- Foot of a chess table that stands on a single column. It spreads the load to the floor and hides a ballast plate.
- Above, on the axis: the column's flat end, 106 mm across, with a spigot 50 mm in diameter and 3.5 mm long.
- Below: a steel plate, 270 mm in diameter and 10 mm thick, which must not stand out underneath.
- An M10 rod on the axis pulls plate and column together with 1.4 kN. Three 4 mm wood screws go up from the plate into the column on a 72 mm circle.
- Eight stick-on floor pads, 20 mm across and 5 mm high, centred on a 330 mm circle.
- A person leaning on the table adds 46 N m through the column.
- Room: 400 mm across, 40 mm high.
- Dry rooms; seen from above, and to be black; 500 a year.

The part is a flat disc under light pressure, and it must stay flat and paint well. MDF does both, and a router cuts it from two faces. The rod presses the column's ring with 1,400 N / 6,780 mm² = 0.2 MPa; the lean raises one edge, but to less than 1 MPa, which is little for MDF.

The pads set the diameter. Their 21 mm seats reach 175.5 mm from the axis, so the disc is 355 mm across. At 28 mm thick it takes a 271 × 10.5 mm pocket for the plate, which then lies 0.5 mm inside the underside. That leaves 17.5 mm of board above the plate, and 13.5 mm under the spigot's seat. The seat is 51 mm wide and 4 mm deep, so the column bears on its ring and not on the spigot's end.

The pad seats are 1 mm deep, with 19 mm of board between them and the pocket. The rod gets a 12 mm hole and the screws 4.5 mm. The upper edge is rounded to 5 mm, the lower one chamfered by 1 mm.

The model, in build123d:

```python
"""Base."""

import math
from build123d import *

BASE_D, BASE_T, BASE_EDGE, BASE_LOWER_EDGE = 355, 28, 5, 1
PAD_SEAT = 21
PAD_SUNK = 1
PAD_CIRCLE = 330
PADS = 8
BASE_PLATE_POCKET = (271, 10.5)
SPIGOT_SEAT = (51, 4)
ROD_HOLE = 12
COLUMN_SCREW_CIRCLE = 72
COLUMN_SCREWS = 3
CLEAR = {3: 3.4, 4: 4.5}  # clearance holes
UP = (Align.CENTER, Align.CENTER, Align.MIN)
DOWN = (Align.CENTER, Align.CENTER, Align.MAX)


def circle_of(d, count, start=0):
    return [(d / 2 * math.cos(a), d / 2 * math.sin(a)) for a in (math.radians(start + 360 * k / count) for k in range(count))]


COLUMN_SCREW_SPOTS = circle_of(COLUMN_SCREW_CIRCLE, COLUMN_SCREWS, 90)
PAD_SPOTS = circle_of(PAD_CIRCLE, PADS, 45)


def holes(spots, d, z, depth=None):
    """Round holes down from the level z of the piece being built; right through if no depth is given."""
    with Locations(*[(x, y, z) for x, y in spots]):
        Hole(d / 2, depth)


with BuildPart() as base:
    Cylinder(BASE_D / 2, BASE_T, align=UP)
    fillet(base.edges().group_by(Axis.Z)[-1], BASE_EDGE)
    chamfer(base.edges().group_by(Axis.Z)[0], BASE_LOWER_EDGE)
    holes([(0, 0)], ROD_HOLE, BASE_T)
    Cylinder(BASE_PLATE_POCKET[0] / 2, BASE_PLATE_POCKET[1], align=UP, mode=Mode.SUBTRACT)
    with Locations((0, 0, BASE_T)):
        Cylinder(SPIGOT_SEAT[0] / 2, SPIGOT_SEAT[1], align=DOWN, mode=Mode.SUBTRACT)
    with Locations(*PAD_SPOTS):
        Cylinder(PAD_SEAT / 2, PAD_SUNK, align=UP, mode=Mode.SUBTRACT)
    holes(COLUMN_SCREW_SPOTS, CLEAR[4], BASE_T)

result = base.part
```
